This part is the upper half of the grip that holds two folding blades on an anticlockwise rotor (seen from above). Datum: mast axis, x along the span, z = 0 where it meets the lower half.

The grip rocks ±10.7° on the hub's trunnions, 1.5 across, which lie on the x axis and reach 4.4 out from shoulders at 2.49. The hub is 3.2 thick, with bosses 4.0 across higher up that must pass through during assembly.

The blades turn on axes at x ±12. Their roots are 1.48 thick with a 1.7 hole and a round end of 2.4 radius, flanks flaring 15°. A groove 1.84 wide, at 3.4 from the hole, is cut from above to half depth. It is there to stop the blade 45° back. Forward, it may fold 90°. Each blade pulls 2.3 N at speed.

The lower half is 1.2 thick at the blades, with 1.62 holes there. Two 1.2 screws at x ±6.3 enter 2.5 from below. 500,000 a year.

Trunnions and blades both turn in this piece, so I mould it in acetal, which runs well without grease.

Two arms, 1.0 thick and 4.6 wide, cover the blade roots at z 1.6, which gives the 1.48 root 0.12 of play. A 1.5 pin hangs from each arm and goes right through the lower half, whose 1.62 hole leaves 0.06 all round. At speed the pin's end moves only about 0.02, so the arm alone holds it. Carrying 2.3 N at the middle of a 1.6 gap, 0.8 from the arm, it sees about 5.6 MPa, which leaves the rest for crashes, when the lower half catches its end.

Beside each pin a 1.6 post, 0.7 long, reaches into the blade's groove and ends the backward swing. Forward, the root's flank comes to lie on the pointed end of the middle block, slanted by the same 15°.

The block is 7.6 wide and 2.6 deep, enough for the screws' full bite. A 5.8 square window lets the hub and its bosses through and leaves 1.5 mm of each trunnion in its half-round seat.

The part in build123d (millimetres):

```python
"""Lower grip."""

import math
from build123d import *

LOWER = 1
RUNNING = 0.12  # play of a shaft or pin in a moulded bore
PLAY = 0.1  # end float and room at a face
LEAD_IN, CHAMFER = 0.15, 0.3  # a lead-in is 0.3 long: half as wide in thin walls, at 45 degrees elsewhere
SCREW_PILOT = 0.95
TRUNNION_D = 1.5
TRUNNION_X = 4.4
GRIP_W, GRIP_WAIST_X, GRIP_ARM_W, GRIP_END_X = 7.6, 3.2, 4.6, 16.2
GRIP_TOP_H, GRIP_ARM_T, GRIP_WINDOW = 2.6, 1.0, 5.8
PLATE_T = 1.2
GRIP_SCREW_X = 6.3
BLADE_PIN_X = 12
BLADE_PIN_D = 1.5
FOLD_FORWARD = 90
STOP_R, STOP_D, STOP_ANGLE = 3.4, 1.6, -24  # the post runs in a groove of half the root's thickness, which leaves the root whole
ROOT_R = 2.4
ROOT_FLARE = 15
BLADE_Z = (GRIP_TOP_H - GRIP_ARM_T) / 2
BLOCK_SLANT = math.radians(ROOT_FLARE + FOLD_FORWARD - 90)
GRIP_NOSE_X = BLADE_PIN_X - ROOT_R / math.cos(BLOCK_SLANT)
GRIP_BLOCK_X = GRIP_NOSE_X - GRIP_ARM_W / 2 * math.tan(BLOCK_SLANT)


def polar(radius, angle):
    return radius * math.cos(math.radians(angle)), radius * math.sin(math.radians(angle))


def turned(points):
    """A profile of (radius, height) revolved about Z."""
    with BuildPart(mode=Mode.PRIVATE) as body:
        with BuildSketch(Plane.XZ):
            Polygon(*points, align=None)
        revolve()
    return body.part


def seat_bore(d, mouth, end):
    """A round seat along Z from its mouth to its end, with a lead-in."""
    r, way = d / 2, math.copysign(1, end - mouth)
    return turned([(0, mouth), (r + LEAD_IN, mouth), (r, mouth + way * 2 * LEAD_IN), (r, end), (0, end)])


def grip_block():
    """The wide middle of a grip, seen from above."""
    quarter = [(GRIP_BLOCK_X, GRIP_ARM_W / 2), (GRIP_WAIST_X, GRIP_W / 2)]
    half = quarter + [(-x, y) for x, y in quarter[::-1]]
    with BuildSketch(mode=Mode.PRIVATE) as block:
        Polygon(*half, *[(-x, -y) for x, y in half], align=None)
        fillet([v for v in block.vertices() if abs(v.X) < GRIP_BLOCK_X - 1], 4)
    return block.sketch


def trunnion_seat():
    return Solid.make_cylinder((TRUNNION_D + RUNNING) / 2, 2 * (TRUNNION_X + 2 * PLAY), Plane.YZ.offset(-TRUNNION_X - 2 * PLAY))


hand = LOWER

arm_z, stop = GRIP_TOP_H - GRIP_ARM_T, Vector(BLADE_PIN_X, 0) + Vector(polar(STOP_R, hand * STOP_ANGLE))
with BuildPart(mode=Mode.PRIVATE) as top:
    with BuildSketch(Plane.XY.offset(arm_z)):
        RectangleRounded(2 * GRIP_END_X, GRIP_ARM_W, 1.2)
        add(grip_block())
    extrude(amount=GRIP_ARM_T)
    with BuildSketch():
        add(grip_block())
        with PolarLocations(0, 2):
            Polygon((GRIP_BLOCK_X, -GRIP_ARM_W / 2), (GRIP_NOSE_X, 0), (GRIP_BLOCK_X, GRIP_ARM_W / 2), align=None)
    extrude(amount=arm_z)
    fillet(top.faces().sort_by(Axis.Z)[-1].edges(), 0.3)
    with BuildSketch(Plane.XY.offset(BLADE_Z + PLAY)):
        with Locations(stop, -stop):
            Circle(STOP_D / 2)
    extrude(amount=arm_z - BLADE_Z - PLAY)
    with GridLocations(2 * BLADE_PIN_X, 0, 2, 1):
        r = BLADE_PIN_D / 2
        add(turned([(0, arm_z), (0, -PLATE_T), (r - LEAD_IN, -PLATE_T), (r, CHAMFER - PLATE_T), (r, arm_z)]))
    with BuildSketch():
        RectangleRounded(GRIP_WINDOW, GRIP_WINDOW, 0.6)
    extrude(amount=GRIP_TOP_H, mode=Mode.SUBTRACT)
    add(trunnion_seat(), mode=Mode.SUBTRACT)
    with GridLocations(2 * GRIP_SCREW_X, 0, 2, 1):
        add(seat_bore(SCREW_PILOT, 0, GRIP_TOP_H), mode=Mode.SUBTRACT)

result = top.part
```
